Behind the contact strip on our warehouse robot's bumper we need something soft, so the robot can still roll a little after the strip has fired. At crawling speed it needs 12 mm to stop.

Take the steel carrier's end as datum: bowed at R1674, with 96 mm corners, 341 mm either side of the centreline. The bumper's inner face has the same outline moved 22 mm forward, with the bow at R1696. The space between is 45 mm high. The contact strip is 3 mm thick and lies in front of it, from 8 to 24 mm above its foot. Nothing hard may stand in the space, since it would stop the travel. Dry indoor use, 5 to 40 °C. Two go one above the other at each end, so 800 a year.

Twelve millimetres of stopping distance in a 22 mm gap means a material that crushes by more than half at low force. Open-cell foam does; I expect about 17 mm of travel from 22, which leaves 5 in hand.

The piece is a flat crescent, laser-cut from 20 mm sheet. Its back follows the carrier and its front follows the bumper, so it needs no forming and can be bonded on both faces. It is 22 mm deep in the middle and thins round the corners, where the two outlines run together. I cut it off where about 5 mm is left, since a thinner tip would tear and cushion nothing.

Two layers stack to 40 mm in the 45 mm space, flush with its top. The lower one backs the whole 16 mm strip.

The model, in CadQuery:

```python
"""Bumper cushion. A crescent between the carrier and the tape switch.

The origin is the robot's centre, level with the cushion's foot. The front is -y: on the centreline the carrier's end lies at y = -434.
"""

import math
import cadquery as cq

SIDES = (1, -1)  # the robot's left and right
WIDTH, LENGTH, CORNER_R, BOW_R = 690, 920, 100, 1700
CUSHION_T, CUSHION_H, CUSHION_END = 22, 20, 350  # two layers of open-cell foam behind the tape switch give 17 of overtravel
FLOOR_BACK = 4
FLOOR_PLAN = (FLOOR_BACK, FLOOR_BACK + CUSHION_T, CORNER_R - FLOOR_BACK)


def corner_of(side, end, r):
    """Centre of a corner of the plan, and the angle at which the bow leaves it."""
    x = WIDTH / 2 - side - r
    turn = math.asin(x / (BOW_R - end - r))
    return x, LENGTH / 2 - BOW_R + (BOW_R - end - r) * math.cos(turn), turn


def plan(z, side, end=None, r=None):
    """The body's outline at height z, set back at the sides and at the bowed ends."""
    end, r = side if end is None else end, r or CORNER_R - side
    x, y, turn = corner_of(side, end, r)
    u, v = x + r * math.sin(turn), y + r * math.cos(turn)
    middle = (turn + math.pi / 2) / 2
    mu, mv = x + r * math.sin(middle), y + r * math.cos(middle)
    outline = cq.Workplane("XY", origin=(0, 0, z)).moveTo(x + r, -y)
    for s in SIDES:
        outline = (
            outline.lineTo(s * (x + r), s * y)
            .threePointArc((s * mu, s * mv), (s * u, s * v))
            .threePointArc((0, s * (LENGTH / 2 - end)), (-s * u, s * v))
            .threePointArc((-s * mu, s * mv), (-s * (x + r), s * y))
        )
    return outline.close()


front = cq.Workplane("XY", origin=(0, -CUSHION_END - LENGTH / 2, 0)).box(
    WIDTH, LENGTH, CUSHION_H, centered=(True, True, False)
)

cushion = (
    plan(0, FLOOR_BACK)
    .extrude(CUSHION_H)
    .intersect(front)
    .cut(plan(0, *FLOOR_PLAN).extrude(CUSHION_H))
)

result = cushion
```
